- Outer ring of a propeller motor's rotor. It holds 42 magnets and closes the magnetic circuit behind them.
- Magnets: bonded inside at 67.98 mm outer radius, from z 17 to 32 above the arm's face; 2.25 g each; about 0.1 mWb a pole.
- Cap: a 135.96 mm spigot enters from above, from z 30.5 to a 140 mm shoulder at z 37.5. It has eight M2 threads, equally spaced at z 34.9, for countersunk screws with 4.48 mm heads.
- A fixed rim, 135 mm across, ends below at z 15.
- Torque 14 N m; up to 4,680 rpm unloaded.
- Outer diameter at most 160 mm.
- Exposed to rain and crop spray.
- Quantity: 1,500 a year.

The ring must conduct flux, so it is steel: S235 tube, turned in one chucking, drilled and painted black outside.

That paint leaves the bore bare, and rain and crop spray reach it in the 2 mm strips between the magnets and in the 1 mm band below them. Rust there can creep under the bond and loosen a magnet, which would jam the motor. So once the magnets are bonded, and before the rotor is balanced, the bare steel between and below them is brushed with epoxy varnish, down to and over the ring's lower end, where it meets the paint. The varnish must stay off the magnets' inner faces, which run close to the stator. Like the paint, it isn't drawn.

Bore 136 mm and outside 140 mm give a 2 mm wall, flush with the cap. Seven grooves, 0.5 mm deep, run round the outside behind the magnets. They bring the mean wall there to 1.75 mm, and half a pole's flux, 0.05 mWb, through 1.75 × 15 mm is about 1.9 T. That is close to saturation, so the wall shouldn't be thinner.

Strength is no issue. At 4,680 rpm each magnet pushes with 36 N, which makes about 6 MPa of hoop stress, and the ring's own mass adds 9 MPa.

The ring runs from z 16 to 37.5, 1 mm past the magnets and 1 mm clear of the fixed rim. Without glue, peak torque would load each of the eight screws with 26 N. Their heads sink flush.

The model, in FreeCAD:

```python
"""Magnet ring."""

import FreeCAD as App
import Part
from FreeCAD import Vector

ROTOR_D, RING_Z, RING_TOP = 140, 16, 37.5
RING_BORE = 136  # unpainted for the bonds; epoxy varnish seals it between and below the magnets once they are in
GROOVES, GROOVE_Z, GROOVE_PITCH, GROOVE_W, GROOVE_DEPTH = 7, 17.4, 2.3, 1.1, 0.5
RING_SCREWS, RING_SCREW_Z = 8, 34.9
EDGE = 0.3
FINE_EDGE = 0.2
M2 = dict(d=2, pitch=0.4, length=5, head=4.48, key=1.3, socket=0.88, clear=2.4, sink=4.6)  # ISO 10642


def revolved(points):
    """The solid that a closed profile of (x, z) points makes around the z axis."""
    wire = Part.makePolygon([Vector(x, 0, z) for x, z in points + points[:1]])
    return Part.Face(wire).revolve(Vector(0, 0, 0), Vector(0, 0, 1), 360)


def countersunk_hole(screw, depth):
    """A clearance hole going down from z = 0, sunk at 90 degrees for the screw's head."""
    clear, sink = screw["clear"] / 2, screw["sink"] / 2
    return revolved([(0, EDGE), (0, -depth), (clear, -depth), (clear, clear - sink), (sink + EDGE, EDGE)])


def radial_places(r):
    """The places of the ring screws at this radius, z pointing outward."""
    outward = App.Placement(Vector(r, 0, RING_SCREW_Z), App.Rotation(Vector(0, 1, 0), 90))
    return [
        App.Placement(Vector(0, 0, 0), App.Rotation(Vector(0, 0, 1), 360 * k / RING_SCREWS)) * outward
        for k in range(RING_SCREWS)
    ]


inner, outer = RING_BORE / 2, ROTOR_D / 2
section = [
    (inner, RING_Z + EDGE),
    (inner + EDGE, RING_Z),
    (outer - FINE_EDGE, RING_Z),
    (outer, RING_Z + FINE_EDGE),
]
for k in range(GROOVES):
    z = GROOVE_Z + k * GROOVE_PITCH
    section += [
        (outer, z),
        (outer - GROOVE_DEPTH, z),
        (outer - GROOVE_DEPTH, z + GROOVE_W),
        (outer, z + GROOVE_W),
    ]
section += [
    (outer, RING_TOP - FINE_EDGE),
    (outer - FINE_EDGE, RING_TOP),
    (inner + EDGE, RING_TOP),
    (inner, RING_TOP - EDGE),
]
ring = revolved(section)

hole = countersunk_hole(M2, ROTOR_D - RING_BORE)
for place in radial_places(ROTOR_D / 2):
    ring = ring.cut(hole.transformed(place.toMatrix()))

result = ring
Part.show(result)
```
